Background: the scissors of a lift table hang on four fixed hinges, two on the base and two on the deck. At each, the forked end of an arm straddles a lug. The pins go in last, when the heavy assemblies have been lowered onto each other.

Requirements, measured from the fork's middle:

- The fork's two walls are 5 mm thick, with outer faces at 25 mm to each side and 25 mm holes.
- The lug carries two lined bushes of 25 mm bore, each from 2.5 to 19 mm. They run without grease.
- The arm swings by 38°. The pin must turn with it, so that the bushes wear and not the thin walls.
- A steel stop, 4 mm high, is fixed to one outer face. Its straight edge is 13.3 mm from the hole's centre.
- A fitter pushes the pin in by hand from the stop's side, and can take it out again.
- Load: 8 kN across the pin at most, at the base while the service props hold the table up.
- Quantity: 1200 a year.

Strength hardly matters here: 8 kN in double shear on a 25 mm pin is under 9 N/mm². Fitting by hand and turning with the arm decide the shape.

The shank is 24.96 mm, a slip fit in fork and bushes. A 30 mm head, 4 mm thick, stops it against the arm's face. One side of the head is cut flat, 13 mm from the axis. The flat lies 0.3 mm from the stop, so the pin cannot turn in the fork's 5 mm walls. The head is as high as the stop and meets it over its full thickness.

A circlip holds the other end, in a groove 0.6 mm outside the arm. The pin ends 4.5 mm beyond the face, with a 1 mm chamfer to find the holes.

It is turned from C45, hardened and ground for the dry bushes, then zinc plated against rust. A relief 1.3 mm wide under the head gives the grinding wheel somewhere to run out, so the head seats flat.

The model, in build123d:

```python
"""Fork pin."""

from build123d import *

ARM_W = 50
AXLE_D = 25
PIN_PLAY = 0.04
AXLE_GROOVE = (23.9, 1.3)
FORK_PIN_END, FORK_CLIP = ARM_W / 2 + 4.5, ARM_W / 2 + 0.6  # from the arm's middle
FORK_HEAD_D, FORK_HEAD_T, FORK_HEAD_FLAT = 30, 4, 13  # the flat, from the axis
FORK_GROOVES = (-FORK_CLIP - AXLE_GROOVE[1], ARM_W / 2 - AXLE_GROOVE[1])  # for the circlip, and the grinding relief under the head


def turned(*profile):
    """The outline (r, z), turned about z."""
    with BuildPart() as piece:
        with BuildSketch(Plane.XZ):
            Polygon(*profile, align=None)
        revolve(axis=Axis.Z)
    return piece.part


def groove(r, start, size):
    """The four corners of a groove (diameter, width) in a turned outline."""
    return [(r, start), (size[0] / 2, start), (size[0] / 2, start + size[1]), (r, start + size[1])]


def headed_pin(*end):
    """Slides into a fork by hand, up to its head, whose flat lies toward +y against the pin stop. end: the corners (r, z) beyond the circlip."""
    r, head, seat = (AXLE_D - PIN_PLAY) / 2, FORK_HEAD_D / 2, ARM_W / 2
    grooves = [corner for start in FORK_GROOVES for corner in groove(r, start, AXLE_GROOVE)]
    with BuildPart() as pin:
        add(turned(*end, (r - 1, -FORK_PIN_END), (r, 1 - FORK_PIN_END), *grooves[:-1], (head, seat), (head, seat + FORK_HEAD_T - 0.5), (head - 0.5, seat + FORK_HEAD_T), (0, seat + FORK_HEAD_T)))
        split(bisect_by=Plane.XZ.offset(-FORK_HEAD_FLAT))
    return pin.part


result = headed_pin((0, -FORK_PIN_END))
```
